Our welding robot cleans its nozzle at a small station on a post. I need the piece that fixes the post to the floor.

The post is a 70 mm square steel tube, 3 mm thick, standing upright in the middle of your piece and welded to it. The tube is cut for a foot 10 mm high. The station's top is 0.91 m above the floor. Someone may lean on it with 300 N from any side, and it must stay put, because the robot comes back to the same point every time.

The floor is concrete, with four M8 anchors that the site drills through your piece, so the anchors need room for a drill beside the post. It should have no sharp corners at foot level. Thirty a year.

A flat plate of S235 is enough: 200 x 200 x 10 mm, cut by laser with its holes, tumbled, welded to the post and powder coated with it.

Leaning gives 300 N x 0.91 m = 273 N m. The 10 mm anchor holes stand 170 x 150 mm apart. Tipping over the far edge, the two anchors on the pulled side share 273 / 0.175 = 1.56 kN. The floor pushes back with the same force at the far edge, 65 mm out from the post's side, and bends the plate most there: 101 N m, or 30 MPa in a 200 mm wide section. The plate stays well within its elastic range, so the station returns to its place after a push.

The nearest holes stand 40 mm out from the post's face, which leaves room for drill and spanner. Corners are rounded to 12 mm, and tumbling takes off the cut edges.

The model, in FreeCAD:

```python
"""Cleaner foot."""

import FreeCAD as App
import Part
from FreeCAD import Vector

CLEANER_FOOT_T = 10
length, width = 200, 200
t = CLEANER_FOOT_T
holes = [(i * 170 / 2, j * 150 / 2, 10) for i in (-1, 1) for j in (-1, 1)]
r = 12

part = Part.makeBox(length, width, t, Vector(-length / 2, -width / 2, 0))
part = part.makeFillet(r, [e for e in part.Edges if e.BoundBox.ZLength > t / 2])
part = part.cut([Part.makeCylinder(d / 2, t + 2, Vector(x, y, -1)) for x, y, d in holes])

result = part
Part.show(result)
```
